At a robot's elbow, a 60 mm shaft needs support in a fork cheek whose bore is 80 mm. Distances run from the arm's middle plane: the cheek lies from 98 to 152 mm, one taper bearing's inner ring ends at 76 mm and the next one's begins at 172 mm. The piece fills the space round the shaft, carries up to 60 kN into the cheek without play and passes the lock nut's force from ring to ring. Rubber seal lips for an 80 mm shaft rub on it at 79 to 89 mm and at 159 to 169 mm, in dusty air. It is drawn in from the outer end by a hydraulic nut. One per robot, 100 robots a year.

Three jobs meet on one outside diameter: a press fit in the cheek and a seal track at each end. The sleeve is 96 mm long with a 60 mm bore, which leaves a 10 mm wall.

Only the middle 54 mm is ground to 80.08 mm, for an interference of 0.08 mm in the cheek. The ends are 79.99 mm. The leading end therefore slides through the cheek's bore, and the pressing starts only when the middle arrives. If the middle began with a square step, 0.045 mm high, its hard edge would shave the cheek's bore. So a ground taper 4 mm long leads it in, between 98 and 94 mm from the arm's middle plane; this keeps the full 54 mm in the cheek and stays clear of the seal, which ends at 89 mm. At 60 kN the cheek sees 60,000 / (80 x 54) = 14 MPa.

Seal lips with dust under them wear a groove in soft steel, so I take C45 hardened to 48 HRC. It is turned from hollow bar and ground inside and out after hardening.

The model, in CadQuery:

```python
"""Elbow sleeve. z = 0 is its outer end, 172 mm from the arm's middle plane, and z runs inward to the end at 76 mm."""

import cadquery as cq

LARGE = dict(bore=60, journal=80)  # 30212, KMK 12
ELBOW = dict(gap=98, face=152, cones=76)
ROCKER_CONES = (172, 250)
PRESS = 0.08
SLIDE = 0.01
TAPER = 4  # ground, it leads the press fit into the cheek


def sleeve_lines(pivot, fork, length):
    """Pressed into the fork's far cheek, it closes on the shaft; it carries the seals' lips, and passes the nut's force to the bearings"""
    cheek = [length + fork["cones"] - face for face in (fork["face"], fork["gap"])]
    slide = (pivot["journal"] - SLIDE) / 2
    press = (pivot["journal"] + PRESS) / 2
    bore = pivot["bore"] / 2

    lead = 0.7
    outside = [
        (slide - lead, 0),
        (slide, lead),
        (slide, cheek[0]),
        (press, cheek[0]),
        (press, cheek[1]),
        (slide, cheek[1] + TAPER),  # the foot of the step that enters the cheek first
        (slide, length - lead),
        (slide - lead, length),
    ]

    lead = 0.5
    inside = [(bore + lead, 0), (bore, lead), (bore, length - lead), (bore + lead, length)]
    return outside, inside


outside, inside = sleeve_lines(LARGE, ELBOW, ROCKER_CONES[0] - ELBOW["cones"])

result = (
    cq.Workplane("XZ")
    .polyline(outside + inside[::-1])
    .close()
    .revolve(360, (0, 0, 0), (0, 1, 0))
)
```
